We need the motor shaft for the large joint of a robot arm: 3,000 rpm, 0.71 N m at peak, 6,000 a year. Distances in mm run from its gear end.

Outside it carries, in order:
- a wave generator, 0 to 7.8, bore 15.04 with a flat 6.82 from the axis, glued so that it can't slide off
- a grease seal's lip, 15 bore, within 9.2 to 12.2
- bearing 6802, 14 to 19
- a magnet ring, bore 26, 20 to 41, slid on from the gear end and glued
- bearing 6704, 46.3 to 50.3, which takes thrust both ways
- brake washers, bore 20.2 with a flat 9.4 from the axis, and a code wheel, bore 20.04 with a flat 9.32 from it, held by a 0.6 retaining ring at 57.1

Inside, a 10 mm cable tube turns slowly in a seal 14 across, 46.6 to 49.6, and in bearing 6700, 15 across, 50.3 to 54.3. A 12.5 hub reaches in as far as 55.1, and a disc passes at 59.2.

The neighbours' bores set the steps, not the torque: in the 15/11 mm section 0.71 N m makes only about 1.5 MPa. The shaft is turned from quenched and tempered 42CrMo4. The seal's track is hardened, as a lip would wear a groove in soft steel, and the journals are ground 0.01 over for a light press.

The 11 mm bore leaves 0.5 mm round the cable tube. A collar 28 across and 1.5 thick stops the magnet ring. Behind it a shoulder of 22.1 backs the rear bearing, just under its inner ring's 22.3. In front, 17.5 does the same for the 6802.

One milled flat at each end drives the wave generator and the brake's washers, without keys in walls this thin. The seal and the small bearing sit in stepped bores at the rear. Beyond them the bore is relieved to 15.2, so the hub clears by 1.3. The shaft ends at 58.5, which is 0.7 short of the disc.

The part in CadQuery (millimetres):

```python
"""Large motor shaft, at its finished size: stock is what the journals carry before they are ground. Its gear end stands at z = 23.5."""

import math
import cadquery as cq

BEARING_6802, BEARING_6704, BEARING_6700 = (15, 17.9, 24, 5), (20, 22.3, 27, 4), (10, 11.4, 15, 4)  # bore, inner ring, outside, width
LEAD_IN = 0.4
SLIP = 0.04

seat_z = 31  # of the rigid spline in the housing
gear = (20, 50.8, 29, 7.5)  # strain wave set: size, pitch diameter, length of the cup, width of the rigid spline
motor = (60, 36, 26, 21)  # outside, stator bore, rotor bore, stack
nest = 3  # how far the winding reaches over the front bearing

RUNNING_GAP = 0.5
WAVE_ROOM = 1
END_TURN = 3.5
TUBE_SEAL_D = 14
SEAL_W = 3
PRELOAD_W = 1
SEAL_LEAD_IN = 0.7
SEAL_TAPER = 15
SEAL_SHOULDER = 0.8
SHAFT_D, SHAFT_BORE, SHAFT_FLAT, REAR_D, REAR_FLAT, ROTOR_COLLAR = 15, 11, 6.8, 20, 9.3, 1.5
PLATE_LAND = 0.7
WASHER_T = 0.8
LINING_T = 0.5
STAR_T = 1
BRAKE_SPRING_W = 2.2
WHEEL_T = 1
CIRCLIP_T = 0.6
CIRCLIP_GROOVE = 19
STAR_Z = WASHER_T + LINING_T  # this and the next heights count from the top of the rear bearing
BRAKE_SPRING_Z = 2 * STAR_Z + STAR_T
CIRCLIP_Z = BRAKE_SPRING_Z + BRAKE_SPRING_W + WHEEL_T
SHAFT_END = 8.2
TUBE_SEAL_Z = -SEAL_LEAD_IN - SEAL_W

front_z = seat_z + WAVE_ROOM + SEAL_LEAD_IN + SEAL_W + SEAL_SHOULDER + PRELOAD_W
stator_z = front_z + BEARING_6802[3] + RUNNING_GAP + END_TURN - nest
rear_z = stator_z + motor[3] + END_TURN + RUNNING_GAP
fixed_z = rear_z + PLATE_LAND + CIRCLIP_T
brake_z = fixed_z + BEARING_6704[3]


def tan(degrees):
    return math.tan(math.radians(degrees))


stock = 0

journal, rear, rotor, well = SHAFT_D / 2 + 0.005 + stock, REAR_D / 2 + 0.005 + stock, motor[2] / 2 - SLIP / 2, BEARING_6700[2] / 2 - 0.005
shoulder, collar, back = BEARING_6802[1] / 2 - 0.2, max(rotor + 1, BEARING_6704[1] / 2 + 0.5), BEARING_6704[1] / 2 - 0.1
low, flat = seat_z - gear[3], seat_z + 0.3
high, front, stop, groove = brake_z + SHAFT_END, front_z + BEARING_6802[3], stator_z + motor[3], brake_z + CIRCLIP_Z
seal, relief = TUBE_SEAL_D / 2, brake_z + BEARING_6700[3]
journal_edge, rear_edge = LEAD_IN + stock, 0.3 + stock

shaft = (
    cq.Workplane("XZ")
    .polyline([
        (SHAFT_BORE / 2, low), (journal - journal_edge, low), (journal, low + journal_edge), (journal, front),
        (shoulder, front), (shoulder, stator_z), (rotor, stator_z + 0.6), (rotor, stop),
        (collar, stop), (collar, stop + ROTOR_COLLAR), (back, stop + ROTOR_COLLAR), (back, fixed_z),
        (rear, fixed_z), (rear, high - rear_edge), (rear - rear_edge, high),
        (well + 0.1 + LEAD_IN, high), (well + 0.1, high - LEAD_IN), (well + 0.1, relief + LEAD_IN), (well, relief), (well, brake_z),
        (seal + SEAL_LEAD_IN * tan(SEAL_TAPER), brake_z), (seal, brake_z - SEAL_LEAD_IN),
        (seal, brake_z + TUBE_SEAL_Z), (SHAFT_BORE / 2, brake_z + TUBE_SEAL_Z),
    ])
    .close()
    .revolve(360, (0, 0, 0), (0, 1, 0))
)

circlip_groove = (
    cq.Workplane("XY", origin=(0, 0, groove - 0.1))
    .circle((REAR_D + 1) / 2)
    .circle(CIRCLIP_GROOVE / 2)
    .extrude(CIRCLIP_T + 0.1)
)
shaft = shaft.cut(circlip_groove)

# drives the wave generator
shaft = shaft.cut(
    cq.Workplane("XY", origin=(SHAFT_FLAT, 0, low)).box(2, SHAFT_D, flat - low, centered=(False, True, False))
)
# drives the brake's washers and the code wheel
shaft = shaft.cut(
    cq.Workplane("XY", origin=(REAR_FLAT, 0, brake_z - 0.2)).box(2, REAR_D, SHAFT_END + 1, centered=(False, True, False))
)

result = shaft
```
